An underwater camera rig needs a low member that carries its ballast and is the foot it is set down on; three are needed a year. Measured forward from a datum on the centre line, it hangs from two seats, each 50 mm wide and 20 mm long, centred at 5 and 248 mm, with M6 threads 14 mm either side of the centre line. It carries seven steel weights of 75 × 40 × 20 mm, each with a central M8 thread: four side by side at 437 mm and three removable ones centred on 332 mm, plus a 22 mm zinc at 120 mm held by an M5 screw. It works in sea water and must take 600 N on its front edge on deck.

The foot must be flat below and carry weights above, so I use one 12 mm plate of 6061-T6. Its outline is laser-cut, and the holes are drilled, countersunk and tapped afterwards.

The front is 180 mm wide, because four 40 mm weights at 44 mm pitch take 172 mm. It also gives the broadest footing. Behind it the plate narrows to 60 mm under the three removable weights, which stand crosswise at 42 mm pitch. Between the seats it is 40 mm wide, since only the zinc sits there.

All M6 and M8 screws enter from below in countersinks, so no head touches the deck.

With 600 N on the front edge at 480 mm, the front seat's screws at 248 mm see 600 × 0.232 = 139 N m. Taking their countersinks as cut right through, and no help from the seat, 33 mm of width remains and the stress is about 175 MPa, below the yield of about 240 MPa.

The model, in CadQuery:

```python
"""Keel."""

import cadquery as cq

KEEL = [(-10, 45), (20, 45), (45, 20), (215, 20), (230, 30), (380, 30), (395, 90), (480, 90)]  # its left edge
KEEL_T = 12
KEEL_BOLT_Y = 14
SEA_TRIM_X = (290, 332, 374)  # these weights come off in fresh water
KEEL_TRIM_X, KEEL_TRIM_Y = 437, (-66, -22, 22, 66)
KEEL_ANODE = (120, 0)
FRONT_BRIDGE_X = 248
REAR_BRIDGE_X = 5
CLEAR = {3: 3.4, 4: 4.5, 5: 5.5, 6: 6.6, 8: 8.4}


def countersunk(body, m, spots):
    """A clearance hole for an ISO 10642 screw under each location."""
    return (
        body.faces("<Z")
        .workplane(origin=(0, 0, 0))
        .pushPoints(spots)
        .cskHole(CLEAR[m], 2 * 1.12 * m, 90)
    )


KEEL_BOLTS = [(x, s * KEEL_BOLT_Y) for x in (REAR_BRIDGE_X, FRONT_BRIDGE_X) for s in (-1, 1)]
KEEL_WEIGHTS = [(KEEL_TRIM_X, y) for y in KEEL_TRIM_Y] + [(x, 0) for x in SEA_TRIM_X]


def make_keel():
    keel = (
        cq.Workplane("XY")
        .polyline([(x, -y) for x, y in KEEL] + KEEL[::-1])
        .close()
        .extrude(KEEL_T)
        .edges("|Z")
        .fillet(8)
    )
    for m, spots in ((6, KEEL_BOLTS), (8, KEEL_WEIGHTS)):
        keel = countersunk(keel, m, spots)
    return keel.cut(cq.Workplane("XY").center(*KEEL_ANODE).circle(5 / 2).extrude(KEEL_T))


result = make_keel()
```
